This is the threaded anchor that lies inside an aluminium profile's slot and takes two M6 screws, 50 mm apart, from outside. It serves in two slots. One has an 8 mm mouth, 3 mm lips and a chamber 14 wide and 6.5 deep behind them. The other has an 8.4 mm mouth and 2.5 mm lips, but its chamber stays 14 wide for only 2.5 mm, then narrows to 6.8 over the next 4. The anchor can be slid in from the profile's open end. Screws are tightened to at most 7 N m, about 5.8 kN each, and mustn't crush the lips. Eight go into each of 2,000 conveyors a year, 16,000 in all, used dry indoors.

Two loose nuts would each press on a short piece of lip and would have to be lined up by hand. One bar spreads the load and keeps the pitch.

It is 64 mm long and 13.4 wide. Past the rounded slot edges about 2 mm of lip bears on each side, so 11.7 kN over 2 x 2 x 64 mm² gives 46 MPa, well within the aluminium.

The bar is 5 mm thick, which gives the M6 screws five full turns in steel. A plain rectangle of that size would foul the narrowing slot, which is only 9.5 mm wide at the bar's back. So the section keeps full width for 2 mm, then tapers to 6.6 mm. At 16,000 a year that shape is worth drawing as a bar; each piece is then only sawn, drilled, tapped and zinc plated.

CAD program (FreeCAD, mm):

```python
"""T-bar."""

import FreeCAD as App
import Part
from FreeCAD import Vector

BAR_W, BAR_T, BAR_EDGE, BAR_BACK = 13.4, 5, 2, 6.6  # drawn section of all bars in the slots
T_BAR_L, T_BAR_PITCH = 64, 50


def both_sides(half):
    """The points of an outline that is symmetric about x = 0."""
    return half + [(-x, y) for x, y in reversed(half)]


def bar_section():
    return both_sides([(BAR_W / 2, 0), (BAR_W / 2, -BAR_EDGE), (BAR_BACK / 2, -BAR_T)])


start = -T_BAR_L / 2
end = T_BAR_L / 2
places = (-T_BAR_PITCH / 2, T_BAR_PITCH / 2)
d = 6

points = [Vector(start, y, z) for y, z in bar_section()]
section = Part.Face(Part.makePolygon(points + points[:1]))
piece = section.extrude(Vector(end - start, 0, 0))
holes = [Part.makeCylinder(d / 2, BAR_T, Vector(x, 0, -BAR_T)) for x in places]

result = piece.cut(holes)
Part.show(result)
```
